A robotic mower charges through one metal contact on each side of its head. Design that contact. Datum: the outer face of the head's plastic side wall is x = 0, outward positive; y runs along the mower, from the contact's middle.

- The dock's spring contact must meet it at x = 13.5 and presses inward. The mower may stop up to 35 mm off in y either way.
- A plastic holder, 92 long in y, stands 8.5 out from the wall round it.
- The wall may be opened over at most 36 mm in y.
- Inside, two bosses for 2.9 mm screws stand at x = −9, y = ±12.
- The charging lead ends in a receptacle for a standard 9.5 × 1.2 tab (DIN 46244). It is pushed on along x, with its mouth at x = −15.5.
- 21 V, 3 A, in rain and fertiliser dust.
- 120,000 a year.

One flat piece can be contact, mounting and plug tab at once, with no bend or joint to add resistance. The tab standard sets the sheet at 1.2 mm. I blank it from C260 brass, which conducts well and stamps cleanly, then tumble off the burrs, stress-relieve it for an hour at 260 °C and plate it with nickel against corrosion. Nickel alone won't do: ammonia from wet fertiliser can crack this brass where rolling and blanking leave it in tension, and the dock's contact can wear the plating through.

The outer bar is 86 mm long. Its 4 mm corner radii lead the dock's contact on and leave 78 mm straight, enough for the 35 mm error each way.

A tang 34 mm wide passes through the wall. The bar's shoulders on both sides of it bear on the wall at x = 0, so the dock's push doesn't load the screws. Two 3.3 mm holes hold the tang on its bosses.

The tab is 9.5 mm wide and 12 mm long. At 3 A its 11.4 mm² carry only 0.26 A/mm².

CAD program (build123d, mm):

```python
"""Contact rail. Flat, with its tang along -x. Two screws hold the tang; the charging lead's receptacle grips its tab."""

import math
from build123d import *

def tan(degrees):
    return math.tan(math.radians(degrees))


BIG, SMALL = 4.2, 2.9  # thread-forming screws ST4.2 and ST2.9
CLEAR = {BIG: 4.6, SMALL: 3.3, 3: 3.4, 4: 4.5}
HEAD_HALF = 76.5
RAIL_LONG = 86
RAIL_THICK = 1.2
RAIL_OUT = 90
RAIL_TANG = (34, 15)
RAIL_SCREW_X, RAIL_SCREW_Y, RAIL_TAB = 67.5, (-12, 12), (9.5, 12)  # the tab is DIN 46244 9.5 x 1.2


def strokes(corners, z=0):
    """The lines (start, end) and arcs (start, middle, end) round corners (x, y, radius)."""
    spots, ends, runs = [Vector(c[0], c[1], z) for c in corners], [], []
    for k, spot in enumerate(spots):
        back, on = (spots[k - 1] - spot).normalized(), (spots[(k + 1) % len(spots)] - spot).normalized()
        radius, half = corners[k][2] if len(corners[k]) > 2 else 0, math.radians(back.get_angle(on)) / 2
        leg = radius / math.tan(half)
        ends.append((spot + back * leg, spot + (back + on).normalized() * (radius / math.sin(half) - radius), spot + on * leg) if radius else (spot,))
    for corner, following in zip(ends, ends[1:] + ends[:1]):
        runs += [corner] * (len(corner) == 3) + [(corner[-1], following[0])]
    return runs


def edge(run):
    return Edge.make_three_point_arc(*run) if len(run) == 3 else Edge.make_line(*run)


def outline(corners, z=0):
    return Wire([edge(run) for run in strokes(corners, z)])


def peg(x, y, z0, z1, d, draft=0.0, on=Plane.XY):
    """A round peg or hole, d across at z0; draft narrows it toward z1."""
    foot, high = Plane((x, y, z0), x_dir=(1, 0, 0), z_dir=(0, 0, z1 - z0)), abs(z1 - z0)
    return on.location * (Solid.make_cone(d / 2, d / 2 - high * tan(draft), high, foot) if draft else Solid.make_cylinder(d / 2, high, foot))


def cut(*shapes):
    add(list(shapes), mode=Mode.SUBTRACT)


def rail_outline():
    (tang, deep), (tab, long) = RAIL_TANG, RAIL_TAB
    half = [(RAIL_OUT - HEAD_HALF, RAIL_LONG / 2, 4), (0, RAIL_LONG / 2, 1), (0, tang / 2, 0), (-deep, tang / 2, 2), (-deep, tab / 2, 0), (-deep - long, tab / 2, 1.5)]
    return half + [(x, -y, radius) for x, y, radius in reversed(half)]


with BuildPart() as rail:
    with BuildSketch():
        add(Face(outline(rail_outline())))
    extrude(amount=RAIL_THICK)
    cut(*[peg(RAIL_SCREW_X - HEAD_HALF, y, 0, RAIL_THICK, CLEAR[SMALL]) for y in RAIL_SCREW_Y])

result = rail.part
```
